One washer design is to keep four pinions of a gantry robot on their shafts. Two have a 40 mm bore with a key groove 12 mm wide, whose corners reach a 48.1 mm circle, one has splines 46 mm across, and one a 32 mm bore. The smallest pinion's teeth have a root diameter of 56 mm. Every shaft ends 0.5 mm inside its pinion's face and has an M12 thread, 24 mm deep. At the tightest place a steel girder lies 13 mm beyond the face. Axial thrust from the helical teeth reaches 9.2 kN on the splined pinion. Forty a year, indoors.

The outside diameter has a narrow window: more than 48.1 mm to bear on the face around splines and key groove, less than 56 mm to stay inside the smallest pinion's roots. I take 50 mm, so one part fits all four.

Nothing may stand proud toward the girder, so the screw is countersunk. Its 90° seat is 26.9 mm across and 6.7 mm deep. A washer 10 mm thick holds that and leaves 3.3 mm of straight hole, 13.5 mm across, under the head. It also stays 3 mm clear of the girder.

The inner face is flat and sharp-edged, for full contact on the narrow ring. The outer edge has a 1 mm chamfer. C45 is harder than plain mild steel under the screw head. The washer is turned, drilled, countersunk, faced to thickness and blackened.

CAD program (CadQuery, mm):

```python
"""End washer."""

import cadquery as cq

CLEAR = {3: 3.4, 4: 4.5, 6: 7, 8: 9, 10: 11, 12: 13.5, 14: 16, 16: 18, 20: 22, 24: 26}  # clearance holes; that for M12 is ISO 273 medium
WASHER_D = 50
WASHER_T = 10
SUNK_HEAD = 26.88

piece = (
    cq.Workplane("XY")
    .circle(WASHER_D / 2)
    .extrude(WASHER_T)
    .faces(">Z")
    .edges()
    .chamfer(1)
    .faces(">Z")
    .workplane(origin=(0, 0, WASHER_T))
    .cskHole(CLEAR[12], SUNK_HEAD, 90)
)

result = piece
```
